Design the cover that closes the gear room of a small servo and mounts it in the model. Heights are from the servo's underside, x from the middle of its 40 x 20 mm case.

It meets the case at 23, where four 2 mm thread-forming screws come up at (±17.6, ±7.6) and end at 29.4. Lips on the case, 37.33 x 17.33 mm outside, rise 0.8 mm into the cover and locate it. At x = -10 it holds a 10 x 2.5 mm ball bearing from 35.2 up, loaded with 190 N, and lets a 6 mm shaft out; the horn turns above 39. Bushes of 3.5 mm diameter, 2 mm long, enter from 34.8 at x = 1 and x = 10; the first takes 200 N. A 16.7 mm gear at x = -10 ends at 31.35. On it a lug, 2.2 wide and 7.1 in radius, rises to 34.35; it points to -x at mid-travel and must be stopped at 90° each way against 1.77 N m. A 14.5 mm wheel at x = 1 reaches 34.0, its hub 34.2. Grommet holes of 4.4 mm lie on 48.5 x 10, with the mounting face at 28.2. Yearly need: 30,000.

The cover locates three shafts from above, so it is injection moulded in PBT-GF30 for steady size, with side walls of 1.2 to 1.3 mm. The mould parts at the underside of the tabs, which keeps the mounting face free of a step.

The bearing sits on eight crush ribs, 0.06 mm tight, and its shoulder is bored to 8.8 mm so that it touches the outer ring only. Each bush has a 5.5 mm boss tied to both side walls by a cross rib, because tooth forces push sideways.

The stops are small boxes joined to the side walls. The lug strikes with about 285 N (1.77 N m at 6.2 mm), so that wall is 2.2 mm thick and the others 1.1 mm.

Screw pilots start at 1.75 mm and taper with the draft. The tabs are 2.5 mm thick with a 1.2 mm rib on top, and their holes open to the ends through 2.5 mm slots for the grommets.

The model, in CadQuery:

```python
"""Top cover."""

import math
import cadquery as cq

LENGTH, WIDTH, HEIGHT, CORNER_R = 40, 20, 38.8, 2  # standard servo size, for a 40.5 x 20.5 cut-out
LOWER_SEAM, UPPER_SEAM, SEAM_BREAK = 6.5, 23, 0.12
SHOULDER, STEP, STEP_IN = 34.3, 0.5, 0.4
HOUSING_TOP, HOUSING_W, HOUSING_END, HOUSING_R, BULGE_R, HOUSING_BREAK = 38.2, 16.8, 14.4, 9.2, 6, 0.4
RING_D, RING_BREAK, SHAFT_HOLE_D = 13.2, 0.45, 6.2
LABEL_X = 8.5
LABEL_L = 10.3
LABEL_W = 15.1
LABEL_R = 0.9
LABEL_T = 0.2
TAB_Z, TAB_T, TAB_SPAN, TAB_W, TAB_R, TAB_BLEND = 28.2, 2.5, 53.6, 18.6, 1.5, 0.2
MOUNT_X, MOUNT_Y, MOUNT_D, MOUNT_SLOT = 48.5, 10, 4.4, 2.5  # standard servo hole pattern, open for the grommets
TAB_RIB_T, TAB_RIB_H, TAB_RIB_TOE = 1.2, 2, 0.15
DRAFT = 0.6  # the walls lean so that they leave the mould
COVER_WALL = 1.2
HOUSING_WALL = 1.0
RIB_T = 1.0
INSIDE_R = 0.35
MOULD_PLAY, GEAR_ROOM, LEAD_IN = 0.1, 0.3, 0.3  # for the scatter of a moulded nest, round a gear's tips, and at the mouth of a fit
CRUSH, CRUSH_RIBS, CRUSH_RIB_W = 0.06, 8, 0.7  # low ribs, tight by this on the diameter, hold each bearing in the plastic
SCREW_X, SCREW_Y, POST_R = 17.6, 7.6, 2
SCREW_HOLE_D = 2.2
PILOT_D = 1.75
PILOT_L = 10.5
DECK_Z = 20.5
OUTPUT_X, TOWER_X = -10, 10
CENTRE_X = 1
SHIFT = 0.35
THINNING = 0.01
WHEEL_3 = (0.4, 35, -SHIFT, THINNING)
OUTPUT_W = 4
PINION_1_L = 3.5
PINION_3_L = 6.7
PRESS = 0.04
END_PLAY = 0.1
BUSH_D = 3.5
BUSH_L = 2
FLANGE_T = 0.5
BUSH_BOSS_D = 5.5
BUSH_FLOOR = DECK_Z + 0.8
GEAR_1_Z = BUSH_FLOOR + BUSH_L + FLANGE_T + END_PLAY
GEAR_3_Z = GEAR_1_Z + PINION_1_L + END_PLAY
GEARS_TOP = GEAR_3_Z + PINION_3_L
BUSH_ROOF = GEARS_TOP + END_PLAY + FLANGE_T + BUSH_L
BEARING_D = 10
BEARING_W = 2.5
OUTER_RING_BORE = 8.8
LOWER_BEARING_Z, COLLAR_TOP, RING_RELIEF, SHAFT_FLOAT, SEAT_BOSS_D = 25.6, 35, 0.3, 0.2, 12.4
COVER_SEAT_D = BEARING_D - CRUSH
HUB_L = 1.75
LUG_W = 2.2
STOP_L, STOP_T, STOP_FACE_T, STOP_Y = 4.4, 1.1, 2.2, 5.25  # hard stops at 90 degrees each way, thicker where the lug strikes
OUTPUT_TOP = LOWER_BEARING_Z + HUB_L + OUTPUT_W
BASE = (True, True, False)
LEAN = math.tan(math.radians(DRAFT))
LOWER_SWELL = (UPPER_SEAM - LOWER_SEAM) / 2 * LEAN  # the draft puts the nominal size at half the middle case's height
UPPER_SWELL = -LOWER_SWELL
SCREW_PLACES = [(sx * SCREW_X, sy * SCREW_Y) for sx in (-1, 1) for sy in (-1, 1)]


def drafted(outline, z, height):
    """The outline carried up (or down) from z by height, its sides leaning in; outline(lean) draws it moved in by lean."""
    near = outline(0).translate(cq.Vector(0, 0, z))
    far = outline(abs(height) * LEAN).translate(cq.Vector(0, 0, z + height))
    return cq.Workplane(obj=cq.Solid.makeLoft([near, far], True))


def plan(swell):
    """The outline of the case, grown by swell."""
    outline = cq.Workplane().rect(LENGTH + 2 * swell, WIDTH + 2 * swell).val()
    return outline.fillet2D(CORNER_R + swell, outline.Vertices())


def room(swell, lean):
    """The outline inside the walls, clear of the four screw posts, with its corners rounded."""
    x, y = LENGTH / 2 + swell - lean, WIDTH / 2 + swell - lean
    px, py = SCREW_X - POST_R - lean, SCREW_Y - POST_R - lean
    points = [
        (x, -py), (x, py), (px, py), (px, y), (-px, y), (-px, py),
        (-x, py), (-x, -py), (-px, -py), (-px, -y), (px, -y), (px, -py),
    ]
    outline = cq.Wire.makePolygon(points, close=True)
    posts = [v for v in outline.Vertices() if abs(v.X) < x - 1e-3 and abs(v.Y) < y - 1e-3]
    outline = outline.fillet2D(POST_R + lean, posts)
    corners = [v for v in outline.Vertices() if abs(v.X) > x - 1e-3 or abs(v.Y) > y - 1e-3]
    return outline.fillet2D(2 * INSIDE_R - lean, corners)


def crush_gaps(inner_d, outer_d, z, height):
    """The gaps between the crush ribs of a bearing seat on the output's axis."""
    origin = (OUTPUT_X, 0, z)
    ribs = cq.Workplane(origin=origin).polarArray(outer_d / 2, 0, 360, CRUSH_RIBS).rect(2, CRUSH_RIB_W).extrude(height)
    return cq.Workplane(origin=origin).circle(outer_d / 2).circle(inner_d / 2).extrude(height).cut(ribs)


def round_floor(solid):
    return solid.faces(">Z").edges().fillet(INSIDE_R)


def housing_plan(inset, lean):
    """The raised gear housing: round at the shaft, square with a bulge over the motor."""
    shaft_r, bulge_r = HOUSING_R - inset - lean, BULGE_R - inset - lean
    side, end = HOUSING_W / 2 - inset - lean, HOUSING_END - inset - lean
    neck_x = OUTPUT_X + math.sqrt(shaft_r**2 - side**2)
    bulge_y = math.sqrt(bulge_r**2 - (end - TOWER_X) ** 2)
    outline = (
        cq.Workplane()
        .moveTo(neck_x, side)
        .threePointArc((OUTPUT_X - shaft_r, 0), (neck_x, -side))
        .lineTo(end, -side)
        .lineTo(end, -bulge_y)
        .threePointArc((TOWER_X + bulge_r, 0), (end, bulge_y))
        .lineTo(end, side)
        .close()
        .val()
    )
    outline = outline.fillet2D(4 + lean, [v for v in outline.Vertices() if OUTPUT_X < v.X < 0])
    hollows = [v for v in outline.Vertices() if abs(v.X - end) < 1e-3 and abs(v.Y) < BULGE_R]
    outline = outline.fillet2D(0.8 + lean, hollows)
    corners = [v for v in outline.Vertices() if abs(v.X - end) < 1e-3 and abs(v.Y) > side - 1e-3]
    return outline.fillet2D(0.8 - lean, corners)


def top_cover_skin():
    widest = UPPER_SWELL + (TAB_Z - UPPER_SEAM) * LEAN
    skin = (
        drafted(lambda lean: plan(widest - lean), TAB_Z, SHOULDER - TAB_Z)
        .union(drafted(lambda lean: plan(widest - lean), TAB_Z, UPPER_SEAM - TAB_Z))
        .faces("<Z or >Z")
        .edges()
        .chamfer(SEAM_BREAK)
    )
    step_swell = UPPER_SWELL - STEP_IN
    step = (
        cq.Workplane(origin=(0, 0, SHOULDER))
        .box(LENGTH + 2 * step_swell, WIDTH + 2 * step_swell, STEP, centered=BASE)
        .edges("|Z")
        .fillet(CORNER_R + step_swell)
        .faces(">Z")
        .edges()
        .fillet(0.25)
    )
    housing = (
        drafted(lambda lean: housing_plan(0, lean), SHOULDER + STEP, HOUSING_TOP - SHOULDER - STEP)
        .faces(">Z")
        .edges()
        .chamfer(HOUSING_BREAK)
    )
    ring = (
        cq.Workplane(origin=(OUTPUT_X, 0, HOUSING_TOP))
        .circle(RING_D / 2)
        .extrude(HEIGHT - HOUSING_TOP)
        .faces(">Z")
        .edges()
        .chamfer(RING_BREAK)
    )
    label = (
        cq.Workplane(origin=(LABEL_X, 0, HOUSING_TOP - LABEL_T))
        .box(LABEL_L, LABEL_W, LABEL_T, centered=BASE)
        .edges("|Z")
        .fillet(LABEL_R)
    )
    skin = skin.union(step).union(housing).union(ring).cut(label)
    # mounting tabs and their ribs
    root, top = LENGTH / 2 - 0.2, TAB_Z + TAB_T
    tab_origin = (0, 0, TAB_Z)
    plate = (
        cq.Workplane(origin=tab_origin)
        .box(TAB_SPAN, TAB_W, TAB_T, centered=BASE)
        .edges("|Z")
        .fillet(TAB_R)
        .faces(">Z")
        .edges()
        .fillet(TAB_BLEND)
    )
    holes = cq.Workplane(origin=tab_origin).rarray(MOUNT_X, MOUNT_Y, 2, 2).circle(MOUNT_D / 2).extrude(TAB_T)
    slots = cq.Workplane(origin=tab_origin).rarray(TAB_SPAN, MOUNT_Y, 2, 2).rect(TAB_SPAN - MOUNT_X, MOUNT_SLOT).extrude(TAB_T)
    side = [(TAB_SPAN / 2, top - 2 * TAB_BLEND), (TAB_SPAN / 2, top + TAB_RIB_TOE), (root, top + TAB_RIB_H)]
    ribs = (
        cq.Workplane("XZ")
        .polyline(side + [(-x, z) for x, z in side[::-1]])
        .close()
        .extrude(TAB_RIB_T / 2, both=True)
    )
    return skin.union(plate.cut(holes).cut(slots)).union(ribs)


def pitch_radius(gear):
    return gear[0] * gear[1] / 2


def tip_radius(gear):
    return pitch_radius(gear) + gear[0] * (1 + gear[2])


ceiling, roof = SHOULDER + STEP - HOUSING_WALL, HOUSING_TOP - COVER_WALL
stop_z, bush_z, seat_l = OUTPUT_TOP + SHAFT_FLOAT + GEAR_ROOM, BUSH_ROOF - BUSH_L, BEARING_W + SHAFT_FLOAT
skin = top_cover_skin()

# the gear room
cover = (
    skin.cut(round_floor(drafted(lambda lean: room(UPPER_SWELL - COVER_WALL, lean), UPPER_SEAM, ceiling - UPPER_SEAM)))
    .cut(round_floor(drafted(lambda lean: housing_plan(HOUSING_WALL, lean), ceiling, roof - ceiling)))
    .cut(
        cq.Workplane(origin=(CENTRE_X, 0, ceiling))
        .circle(tip_radius(WHEEL_3) + GEAR_ROOM)
        .extrude(GEARS_TOP + END_PLAY + 0.1 - ceiling)
    )
)

# two stops for the lug on the output gear, boxed against the side walls
stop_x, stop_back, stop_end = OUTPUT_X + (LUG_W + STOP_L) / 2, STOP_Y + STOP_T, (WIDTH - 2.2) / 2
stop_lean = (roof - stop_z) * LEAN
stop_gap = (
    cq.Workplane(origin=(stop_x + (STOP_FACE_T - STOP_T) / 2, (stop_back + WIDTH / 2) / 2, stop_z))
    .rect(STOP_L - STOP_FACE_T - STOP_T + 2 * stop_lean, WIDTH / 2 - stop_back + 2 * stop_lean)
    .extrude(roof - stop_z, taper=DRAFT)
)
stop = (
    cq.Workplane(origin=(stop_x, (STOP_Y + stop_end) / 2, roof))
    .rect(STOP_L, stop_end - STOP_Y)
    .extrude(stop_z - roof, taper=DRAFT)
    .cut(stop_gap)
    .intersect(skin)
)
cover = cover.union(stop).union(stop.mirror("XZ"))

# bearing seat with crush ribs; its shoulder bears on the outer ring only
seat = cq.Workplane(origin=(OUTPUT_X, 0, COLLAR_TOP))
cover = (
    cover.union(seat.circle(SEAT_BOSS_D / 2).extrude(roof - COLLAR_TOP))
    .cut(seat.circle(COVER_SEAT_D / 2).extrude(seat_l))
    .cut(cq.Solid.makeCone(COVER_SEAT_D / 2 + LEAD_IN, COVER_SEAT_D / 2, LEAD_IN, cq.Vector(OUTPUT_X, 0, COLLAR_TOP)))
    .cut(seat.circle(OUTER_RING_BORE / 2).extrude(seat_l + RING_RELIEF))
    .cut(seat.circle(SHAFT_HOLE_D / 2).extrude(HEIGHT - COLLAR_TOP))
    .cut(crush_gaps(COVER_SEAT_D - 0.5, BEARING_D + MOULD_PLAY, COLLAR_TOP, seat_l))
)

# bosses for the two pin bushes, ribbed across against the tooth forces
for x in (CENTRE_X, TOWER_X):
    boss = cq.Workplane(origin=(x, 0, bush_z))
    cover = (
        cover.union(boss.box(0.9 * RIB_T, HOUSING_W - HOUSING_WALL, roof - bush_z, centered=BASE))
        .union(boss.circle(BUSH_BOSS_D / 2).extrude(roof - bush_z))
        .cut(boss.circle((BUSH_D - PRESS) / 2).extrude(roof - bush_z))
        .cut(cq.Solid.makeCone(BUSH_D / 2 + 0.2, (BUSH_D - PRESS) / 2, 0.3, cq.Vector(x, 0, bush_z)))
    )

# pilot holes for the case screws
for x, y in SCREW_PLACES:
    mouth = cq.Vector(x, y, UPPER_SEAM)
    cover = cover.cut(cq.Solid.makeCone(PILOT_D / 2, PILOT_D / 2 - PILOT_L * LEAN, PILOT_L, mouth)).cut(
        cq.Solid.makeCone(SCREW_HOLE_D / 2, PILOT_D / 2 - 0.1, 0.6, mouth)
    )

result = cover
```
